For U-shaped curtain tracks, a robot hangs on two steel stems that reach up through the track's slot, one on each side of the robot. A block ties each stem to the robot. Datum: the fixing hole in the robot's tab, on its outer face; x across the track, y up, z outward.

- One M2 screw comes through the tab from behind. A shoulder lies at y −3.1, out to z 3.5, and meets the tab in a radius of 0.6. A horn of the cover stands 4.2 to one side; the part is used on both sides of the robot.
- Beside the block, the cover bulges to z 6.3 at most.
- Stem: stainless strip 3.7 × 0.8, centred on x 0, between z 9 and 9.8. It starts at y 1.5, has a 1.5 mm hole at y 4, and is straight up to y 12.6.
- The track's underside is at least 10 above the datum.
- Constant pull of 25 N along the stem.
- Indoor air; 200,000 a year.

Pulling a thin strip with 25 N for years calls for a positive hold, not friction. The block is therefore ABS moulded round the stem. Plastic fills the strip's hole and carries the pull in double shear: 25 / (2 × 1.77) = 7 MPa. The strip's edge bears on it with 25 / (1.5 × 0.8) = 21 MPa, so creep is to be tested. The stem lies on the mould's parting, 7 mm deep in the block, with 2 mm of plastic behind it and 1.6 mm in front.

The block is 17.8 × 13.5 × 4.4 mm with rounded corners and front edges, since fingers handle it; its rear edges are square. Its top ends at y 8.5, below the track.

A neck 7 mm long carries it out past the cover's bulge. At 7.2 mm wide it passes the horn whichever side of the robot it is on. The neck's end takes a threaded insert for the one screw. Its lower face lies 0.1 mm above the shoulder, which keeps the hanger from turning more than 2° about that screw. A bevel at the lower edge clears the root of the tab.

The part in FreeCAD (millimetres):

```python
"""U hanger block. The origin is the middle of the block's lower rear edge; the brief's datum lies at (0, 5, -7), with the same axes."""

import math
import FreeCAD as App
import Part
from FreeCAD import Vector

DRAFT = 0.6
LUG_H = 8
LUG_EDGE = 3
LUG_ROOT = 0.6
INSERT_D = 3
INSERT_L = 3
NECK_W, NECK_L = 7.2, 7
U_W, U_H, U_CORNER, U_EDGE = 17.8, 13.5, 2.5, 1
U_D, U_INSERT_Y = 4.4, 5
STEM_W, STEM_T = 3.7, 0.8
STEM_Z, STEM_FOOT_Y, STEM_HOLE_D, STEM_HOLE_Y = 2, 6.5, 1.5, 9


def spread(length):
    """How much a drafted feature widens over that length."""
    return 2 * length * math.tan(math.radians(DRAFT))


def post(tip, way, d, length):
    """A drafted boss or core pin: d across at its tip, and wider along way."""
    return Part.makeCone(d / 2, (d + spread(length)) / 2, length, tip, way)


def rib(tip, size, length):
    """A drafted rib: size at its tip (x, y), and wider upwards."""
    sections = []
    for z in (0, length):
        x, y = [(side + spread(z)) / 2 for side in size]
        corners = [Vector(-x, -y, z), Vector(x, -y, z), Vector(x, y, z), Vector(-x, y, z)]
        sections.append(Part.makePolygon([tip + c for c in corners + corners[:1]]))
    return Part.makeLoft(sections, True, True)


def lap_bevel(face, foot, width):
    """Takes off the lower edge of a lug, which would meet the blend at the tab's root. In a hanger's axes: y up, z away from the tab."""
    x = -width / 2
    a = Vector(x, foot - 0.1, face - 0.1)
    b = Vector(x, foot + LUG_ROOT + 0.1, face - 0.1)
    c = Vector(x, foot - 0.1, face + LUG_ROOT + 0.1)
    return Part.Face(Part.makePolygon([a, b, c, a])).extrude(Vector(width, 0, 0))


def hanger_neck(x, y):
    """Stands out behind a track hanger, with its insert at x, y."""
    neck = rib(Vector(x, y - LUG_EDGE + LUG_H / 2, -NECK_L), (NECK_W, LUG_H), NECK_L + 0.5)
    neck = neck.cut(lap_bevel(-NECK_L, y - LUG_EDGE, 2 * NECK_W).translated(Vector(x, 0, 0)))
    neck = neck.cut(Part.makeCylinder(INSERT_D / 2, INSERT_L + 1, Vector(x, y, -NECK_L)))
    return neck.cut(post(Vector(x, y, 0), Vector(0, 0, -1), INSERT_D - 0.5, NECK_L))


def make_u_hanger_stem():
    """The flat foot of the stem, run out through the block's upper end."""
    stem = Part.makeBox(STEM_W, U_H + 1 - STEM_FOOT_Y, STEM_T, Vector(-STEM_W / 2, STEM_FOOT_Y, STEM_Z))
    return stem.cut(Part.makeCylinder(STEM_HOLE_D / 2, STEM_T + 2, Vector(0, STEM_HOLE_Y, STEM_Z - 1)))


def u_outline(z):
    """The block's outline at height z, drafted both ways from the parting plane at STEM_Z."""
    inset = spread(abs(z - STEM_Z)) / 2
    x, y0, y1 = U_W / 2 - inset, inset, U_H - inset
    r0, r1 = U_EDGE + 0.2 - inset, U_CORNER - inset
    up = Vector(0, 0, 1)
    return Part.Wire([
        Part.makeLine(Vector(-x + r0, y0, z), Vector(x - r0, y0, z)),
        Part.makeCircle(r0, Vector(x - r0, y0 + r0, z), up, 270, 360),
        Part.makeLine(Vector(x, y0 + r0, z), Vector(x, y1 - r1, z)),
        Part.makeCircle(r1, Vector(x - r1, y1 - r1, z), up, 0, 90),
        Part.makeLine(Vector(x - r1, y1, z), Vector(-x + r1, y1, z)),
        Part.makeCircle(r1, Vector(-x + r1, y1 - r1, z), up, 90, 180),
        Part.makeLine(Vector(-x, y1 - r1, z), Vector(-x, y0 + r0, z)),
        Part.makeCircle(r0, Vector(-x + r0, y0 + r0, z), up, 180, 270),
    ])


def u_block_body():
    piece = Part.makeLoft([u_outline(0), u_outline(STEM_Z), u_outline(U_D)], True, True)
    piece = piece.makeFillet(U_EDGE, [e for e in piece.Edges if e.CenterOfMass.z > U_D - 0.01])
    return piece.fuse(hanger_neck(0, U_INSERT_Y)).removeSplitter()


result = u_block_body().cut(make_u_hanger_stem())
Part.show(result)
```
